A cutter's hand lever has two side bars, and each swings on its own post. We need 3,000 posts a year.

With the datum on the post's axis at the top of the bed:
- the bar is 4 mm thick and 16 mm wide, with a round end, on an 8 mm cross pin at height 30;
- it swings between 3° and 47° above level;
- the bed is 6 mm steel plate on 2.5 mm sheet, and the bench is 27 mm below the datum;
- the post may reach no more than 9 mm from its axis toward the tool's centreline;
- the pin pushes with up to 2.9 kN, of which 2.8 kN is level and in the plane of the bar;
- the post must not lean or turn, and must line up with the other one at assembly.

The level push makes 2.8 kN × 30 mm = 84 Nm at the foot, so the post needs a broad shoulder and one strong fastening. I turn it from 17 mm hexagon bar in 42CrMo4, bought quenched and tempered. An M12 stud is part of the post. It is plain where it fits the bed, and 24 mm long, to take a washer and nut under the sheet. The flats let a spanner line up the post and hold it while the nut is tightened.

A fork holds the pin on both sides of the bar, so the load doesn't hang on a free end. Its slot is 4.5 mm wide and 19 mm deep, which leaves 1 mm under the bar's round end. Both cheeks are reamed in line.

The price of a slim post is little metal beside the pin: 2.7 mm on average, and 0.9 mm at the outer face. Tear-out shear is 1,450 / (2 × 2.7 × 6.25) = 43 MPa a cheek.

The model, in FreeCAD:

```python
"""Lever post."""

import FreeCAD as App
import Part
from FreeCAD import Vector
from math import cos, radians, sin

PLAY = 0.25  # beside each plate that swings; it covers the tolerance of rolled stock
BASE_H = 18
FOOT_T = 3
BED_T = 6
DECK_Z = FOOT_T + BASE_H
BED_Z = DECK_Z + BED_T
LEVER_AT = (181.5, 57)
PIN_D = 8
BAR_T = 4
POST_AF, POST_H, POST_CHAMFER, FORK_W, FORK_DEPTH = 17, 40, 2, BAR_T + 2 * PLAY, 19
POST_PIN = LEVER_AT[1] - BED_Z
STUD_D = 12
STUD_L = 24
STUD_PLAY = 0.03

corner = POST_AF / 2 / cos(radians(30))
points = [
    Vector(corner * cos(radians(a)), corner * sin(radians(a)), 0)
    for a in range(0, 360, 60)
]
hexagon = Part.Face(Part.makePolygon(points + points[:1])).extrude(Vector(0, 0, POST_H))
fork = Part.makeBox(
    2 * POST_AF, FORK_W, FORK_DEPTH, Vector(-POST_AF, -FORK_W / 2, POST_H - FORK_DEPTH)
)
pin_hole = Part.makeCylinder(
    PIN_D / 2, 2 * POST_AF, Vector(0, -POST_AF, POST_PIN), Vector(0, 1, 0)
)

neck = Part.makeCylinder((STUD_D - STUD_PLAY) / 2, BED_T, Vector(0, 0, -BED_T))
shank = Part.makeCylinder(STUD_D / 2, STUD_L - BED_T, Vector(0, 0, -STUD_L))
end_edges = [e for e in shank.Edges if abs(e.CenterOfMass.z + STUD_L) < 1e-4]
stud = shank.makeChamfer(STUD_D / 10, end_edges).fuse(neck)

# 45 degree cone that only trims the corners at the top of the hexagon
top_r = corner - POST_CHAMFER
cone = Part.makeCone(top_r + POST_H, top_r, POST_H)

post = hexagon.common(cone).cut(fork).cut(pin_hole).fuse(stud).removeSplitter()

result = post
Part.show(result)
```
